Cables and hoses come up through the middle of a robot's swivel and twist as it turns. Above the deck they must be gripped, so that the twist ends there. Two brackets do this, one for each bundle, and one part number should serve both places.

- It stands on a flat cast deck that can be tapped; heights are from the deck.
- Welding supply, 78 mm thick: held by a strap centred at 107 mm, with M5 screws 58 mm above and below that and 18 mm either side of the middle.
- Motor leads, 56 mm thick: held on the opposite face by a saddle centred at 120 mm, with M5 screws 41 mm above and below.
- A snagged bundle may pull with 200 N in any direction.
- Spatter and dust.
- 2,000 a year.

Two upright faces and a foot make an angle, so I cut it by laser from 5 mm S235, bend it once, tap it and paint it.

It is 60 mm wide, enough for the strap's screws at ±18, and 177 mm high, which leaves 12 mm above the strap's top screws. All six M5 threads are in every piece: four for the strap, two on the middle line for the saddle. Either bundle can then go on either bracket.

The upright's worst pull is square to the plate at the saddle: 200 N × 120 mm = 24 N m. The section has 60 × 5² / 6 = 250 mm³, so it sees 96 MPa, well under 235.

The foot is weaker across its two 9 mm holes, where 42 × 5² / 6 = 175 mm³ is left. The welding supply's middle is 107 mm up and 39 + 5 + 27 = 71 mm behind them, so a pull up and toward the foot has a lever of √(107² + 71²) = 128 mm. That makes 25.7 N m and 147 MPa, still under 235.

The foot is 46 mm long with two M8 holes 34 mm apart. They lie 27 mm from the upright, so a key reaches the heads.

The model, in CadQuery:

```python
"""Supply bracket. The deck's top, from which heights are given, lies at z = 295."""

import cadquery as cq

CLEARANCE = {8: 9}

DECK_TOP = 295
LENGTH, TOP = 46, 472
WIDTH, THICK = 60, 5
SUPPLY_BRACKET_BOLTS = [(32, -17), (32, 17)]
SUPPLY_STRAP_ON, LEAD_SADDLE_ON = (0, 0, 402), (0, 0, 415)
STRAP_BOLTS = [(y, z) for z in (-58, 58) for y in (-18, 18)]
HARNESS_BOLTS = [(0, -41), (0, 41)]

# A strip bent to an L; the inside radius is one thickness
strip = (
    cq.Workplane("XZ")
    .polyline([
        (0, DECK_TOP),
        (LENGTH, DECK_TOP),
        (LENGTH, DECK_TOP + THICK),
        (THICK, DECK_TOP + THICK),
        (THICK, TOP),
        (0, TOP),
    ])
    .close()
    .extrude(WIDTH / 2, both=True)
)
strip = strip.edges(cq.selectors.NearestToPointSelector((THICK, 0, DECK_TOP + THICK))).fillet(THICK)
strip = strip.edges(cq.selectors.NearestToPointSelector((0, 0, DECK_TOP))).fillet(2 * THICK)

# Clearance holes in the foot, threads through the upright
bracket_holes = (
    cq.Workplane("XY", origin=(0, 0, DECK_TOP))
    .pushPoints(SUPPLY_BRACKET_BOLTS)
    .circle(CLEARANCE[8] / 2)
    .extrude(THICK)
)
strap_holes = (
    cq.Workplane("YZ", origin=SUPPLY_STRAP_ON)
    .pushPoints(STRAP_BOLTS)
    .circle(5 / 2)
    .extrude(THICK)
)
harness_holes = (
    cq.Workplane("YZ", origin=LEAD_SADDLE_ON)
    .pushPoints(HARNESS_BOLTS)
    .circle(5 / 2)
    .extrude(THICK)
)

result = strip.cut(bracket_holes).cut(strap_holes).cut(harness_holes)
```
